In a servo motor's spring-applied holding brake, this disc is squeezed between two flat steel rings and must hold 8 N m with 465 N of spring force, counting on a friction of only 0.28. Measured from the shaft's axis, the rings start at radius 16 mm, and three spacers stand outside the disc with their nearest points at radius 36. The spacers leave the disc 4 mm of thickness plus 0.2 mm of gap when the brake opens. It drives a steel hub with an involute spline, module 1.25, 22 teeth, 20 degrees, 30 mm over the tips, and must slide along it. The shaft turns at up to 4,000 rpm with the brake open, near 100 °C. One goes into each of 3,000 motors a year.

The torque is tight, so the force has to act far out. If the whole face rubbed, from radius 16 to 35.5 mm, the mean would be about 27 mm and the brake would hold 2 × 465 × 0.027 × 0.28 = 7 N m, too little. I relieve both faces by 0.3 mm inside a 58 mm circle. The remaining land has a mean radius of 32.4 mm and gives 8.4 N m, at a pressure of 0.35 MPa.

The disc is 71 mm across, which leaves 0.5 mm to the spacers. It is pressed from a fibre-filled phenolic lining compound, ordered for a friction of 0.4, so lining and body are one piece with nothing to bond.

The spline is pressed in with 0.2 mm of play, so the disc floats free when the brake opens. Both faces are then turned to the 4 mm thickness, because it sets the gap.

The part in CadQuery (millimetres):

```python
"""Friction disc."""

import math
import cadquery as cq

DISC_D = 71
DISC_T = 4
DISC_LAND_D, DISC_RELIEF = 58, 0.3  # the disc is relieved inside its land, so that it rubs far out: 465 N hold 8.4 N m at a friction of 0.28
SPLINE_MODULE = 1.25
SPLINE_TEETH = 22
SPLINE_PLAY = 0.2


def polar(r, degrees):
    return r * math.cos(math.radians(degrees)), r * math.sin(math.radians(degrees))


def spline(root, tip, fatter=0.0):
    """Involute teeth of 20 degrees between two radii, the first on +x."""
    pitch = SPLINE_MODULE * SPLINE_TEETH / 2
    base = pitch * math.cos(math.radians(20))
    involute = lambda r: math.sqrt((r / base) ** 2 - 1) - math.acos(base / r) if r > base else 0
    half = lambda r: math.degrees((math.pi * SPLINE_MODULE / 2 + fatter) / 2 / pitch + involute(pitch) - involute(r))
    teeth = cq.Workplane("XY").moveTo(*polar(root, -half(root)))
    for a in (360 * k / SPLINE_TEETH for k in range(SPLINE_TEETH)):
        teeth = (
            teeth.lineTo(*polar(base, a - half(base)))
            .threePointArc(polar(pitch, a - half(pitch)), polar(tip, a - half(tip)))
            .threePointArc(polar(tip, a), polar(tip, a + half(tip)))
            .threePointArc(polar(pitch, a + half(pitch)), polar(base, a + half(base)))
            .lineTo(*polar(root, a + half(root)))
            .threePointArc(polar(root, a + 180 / SPLINE_TEETH), polar(root, a + 360 / SPLINE_TEETH - half(root)))
        )
    return teeth.close()


pitch = SPLINE_MODULE * SPLINE_TEETH / 2
land = DISC_LAND_D / 2
face = [(0, DISC_RELIEF), (land - DISC_RELIEF, DISC_RELIEF), (land, 0), (DISC_D / 2, 0)]
disc = (
    cq.Workplane("XZ")
    .polyline(face + [(r, DISC_T - z) for r, z in reversed(face)])
    .close()
    .revolve(360, (0, 0, 0), (0, 1, 0))
    .cut(spline(pitch - SPLINE_MODULE, pitch + 1.2 * SPLINE_MODULE, SPLINE_PLAY).extrude(DISC_T))
)

result = disc
```
